A computer case of about 0.2 kg is to be clamped to the round carbon leg of a drone, at two heights. The case has the first half of each clamp on its back, in one piece with it. Design the second half.

Datum: the leg's axis, with x pointing toward the case.

- Leg: 22 mm outside diameter, wall 1 mm. It must be neither drilled nor dented.
- The case's half is a saddle 38 mm wide and 18 mm high along the leg. Its face lies at x = 0.4 mm.
- In that face are M3 threads at 14.8 mm on each side of the axis, 5 mm deep.
- The clamp must not slip or turn under the rotors' vibration, nor in a hard landing, when the case pushes along the leg with about 6 N.
- Nothing should catch on cables or clothing.
- Outdoors, -20 to 50 °C.
- Needed: 200 a year.

The load is small; what matters is an even grip on a thin tube. I make a solid block of sintered PA12, softer than the carbon, with a half-round seat of the leg's own 22 mm.

Its face stops 0.4 mm short of the axis, as the saddle's does. The 0.8 mm gap between them makes sure that the screws squeeze the leg and not block on block. The strap is as wide and as high as the saddle, 38 x 18 mm, so that it presses over the same length of tube.

Behind the leg 4 mm of nylon remain. The screws pass through 3.4 mm holes, 2.1 mm clear of the seat. Their heads sit in 6 mm counterbores, on a floor 5.6 mm thick, well below the surface. All four outer edges are chamfered by 1 mm, so that cables slide off them. The two across the leg, at top and bottom, need it as much as the two along it: left square, they would catch a cable or sleeve drawn along the leg.

The part in build123d (millimetres):

```python
"""Computer strap."""

from build123d import *

SIDES = (1, -1)  # the two sides of the leg's axis, along y
LEG_D = 22
SADDLE_W = 38
SADDLE_H = 18
SADDLE_SCREW_Y = 14.8
STRAP_T = 15
CLAMP_GAP = 0.4
CUT = Mode.SUBTRACT
X = Vector(1, 0, 0)
FROM_BASE = (Align.CENTER, Align.CENTER, Align.MIN)


def rod(at, along, d, length, mode=Mode.ADD):
    with Locations(Plane(at, z_dir=along)):
        Cylinder(d / 2, length, align=FROM_BASE, mode=mode)


def bore(at, along, d, length):
    rod(at, along, d, length, CUT)


def block(xs, ys, zs, mode=Mode.ADD):
    with Locations(tuple(sum(span) / 2 for span in (xs, ys, zs))):
        Box(*(abs(span[1] - span[0]) for span in (xs, ys, zs)), mode=mode)


def about(middle, size):
    return middle - size / 2, middle + size / 2


with BuildPart() as strap:
    block((-STRAP_T, -CLAMP_GAP), about(0, SADDLE_W), about(0, SADDLE_H))
    chamfer(strap.edges().group_by(Axis.X)[0], 1)
    Cylinder(LEG_D / 2, SADDLE_H, mode=CUT)
    for side in SIDES:
        bore((0, side * SADDLE_SCREW_Y, 0), -X, 3.4, STRAP_T)
        bore((-6, side * SADDLE_SCREW_Y, 0), -X, 6, STRAP_T)

result = strap.part
```
